The turning part of a faucet valve: a knob drives it, and its flat underside opens or shuts the water. Heights are from that underside.

- Below: a rubber seat, 8 mm face with a 5.5 mm hole, 5 mm off axis, and opposite it a 6.5 mm outlet, 6 mm off axis.
- Housing bore 22 mm.
- Sleeve above: thrust ring at 3, 19 to 21.3 mm across; inside it, a 15.5 mm bore where water passes. Two pockets, 5.5 mm high and 19 mm across, let a 4 mm wide rib swing 90 degrees.
- Guide hole 12.4 mm from 15.5 to 18; O-ring 12 x 2 at 19.5; nut with a 12.5 mm hole up to 23.
- Knob from 24.5, held by a 4.2 x 16 tapping screw whose head seats at 36.
- 67 N upwards from the seat and the water in its hole when shut; 103 N when water at 8.6 bar fills the housing (97 N over the O-ring's 12 mm, 6 N from the seat's spring); 1.7 N·m at the stops; 71 °C.
- 100,000 a year.

Acetal moulds closely and, with silicone tap grease on the foot, slides well on rubber and on the sleeve, which is acetal too. The tool opens along the axis, so no parting line crosses the sealing face or the O-ring's track.

The 21.6 mm foot has two opposite slots, 5.5 mm wide, with round ends centred 5 mm off axis. Open, one lies over the seat and the other over the outlet, and water crosses above the foot. A quarter turn puts solid plastic over the seat.

A rib 18 mm long and 4 mm wide crosses the foot's top. Its ends meet the pocket sides: 1,700 / (2 x 8.4) = 101 N each, about 16 MPa.

The 12 mm shaft ends in six teeth, 9 mm long and 11.6 mm over the tips, so the O-ring slides over them.

The screw reaches 13 mm in, but its 3.3 mm core goes 28.5 mm deep to keep the wall near 4 mm. It stops 1.5 mm above the foot, so it stays dry.

The model, in FreeCAD:

```python
"""Stem."""

import FreeCAD as App
import Part
from FreeCAD import Vector
from math import radians, tan

PLAY = 0.2
DRAFT = 1
FIT_DRAFT = 0.5
LEAD = 0.6
CUP_BORE = 22
POCKET_X = 5
PORT_D = 5.5
FOOT_D, FOOT_AF, FOOT_H, RIB_L, RIB_W, RIB_H, TRAVEL = CUP_BORE - 2 * PLAY, 21, 3, 18, 4, 5, 90
STEM_D, STEM_L, STEM_CORE_L = 12, 33, 28.5  # the dry core ends above the foot's ports
TEETH, TEETH_W, TEETH_H, TEETH_L, TEETH_ROOT = 6, 2.5, 0.8, 9, 10
SCREW_PILOT = 3.3

O = Vector(0, 0, 0)
X = Vector(1, 0, 0)
Z = Vector(0, 0, 1)


def drum(d, start, end, draft):
    """A round boss or hole about z, d across at its start, that narrows by its draft toward its end."""
    height = abs(end - start)
    return Part.makeCone(d / 2, d / 2 - height * tan(radians(draft)), height, Z * start, Z * (end - start))


def block(length, width, height, draft):
    """A block centred on z that narrows by its draft toward its top."""
    x, y, inset = length / 2, width / 2, height * tan(radians(draft))
    wedge = Part.makeWedge(-x, 0, -y, inset - y, inset - x, x, height, y, y - inset, x - inset)
    return wedge.rotated(O, X, 90)


def teeth():
    """The straight-sided spline that takes the knob's torque to the stem."""
    spline = block(2 * TEETH_H, TEETH_W, TEETH_L, FIT_DRAFT).translated(X * (TEETH_ROOT / 2))
    splines = [spline.rotated(O, Z, i * 360 / TEETH) for i in range(TEETH)]
    return drum(TEETH_ROOT, 0, TEETH_L, FIT_DRAFT).multiFuse(splines)


# the foot covers the seat, or opens inlet and exit by its two ports
foot = Part.makeCylinder(FOOT_D / 2, FOOT_H).common(
    Part.makeBox(FOOT_AF, CUP_BORE, FOOT_H, Vector(-FOOT_AF / 2, -CUP_BORE / 2, 0))
)
port = Part.makeBox(FOOT_D - 2 * POCKET_X, PORT_D, FOOT_H, Vector(POCKET_X, -PORT_D / 2, 0)).fuse(
    Part.makeCylinder(PORT_D / 2, FOOT_H, Vector(POCKET_X, 0, 0))
)
for angle in (-TRAVEL / 2, 180 - TRAVEL / 2):
    foot = foot.cut(port.rotated(O, Z, angle))

# stop ribs
ribs = block(RIB_L, RIB_W, RIB_H, DRAFT).translated(Z * FOOT_H)

# lead-in for O-ring and knob, its seam between two teeth
lead_in = Part.makeCylinder(STEM_D / 2, LEAD, Z * (STEM_L - LEAD)).cut(
    Part.makeCone(STEM_D / 2, STEM_D / 2 - LEAD, LEAD, Z * (STEM_L - LEAD))
).rotated(O, Z, 180 / TEETH)

stem = (
    foot.fuse(ribs)
    .fuse(drum(STEM_D, STEM_L - TEETH_L, FOOT_H, -FIT_DRAFT))
    .fuse(teeth().translated(Z * (STEM_L - TEETH_L)))
    .cut(lead_in)
    .cut(drum(SCREW_PILOT, STEM_L, STEM_L - STEM_CORE_L, FIT_DRAFT))
    .removeSplitter()
)

result = stem
Part.show(result)
```
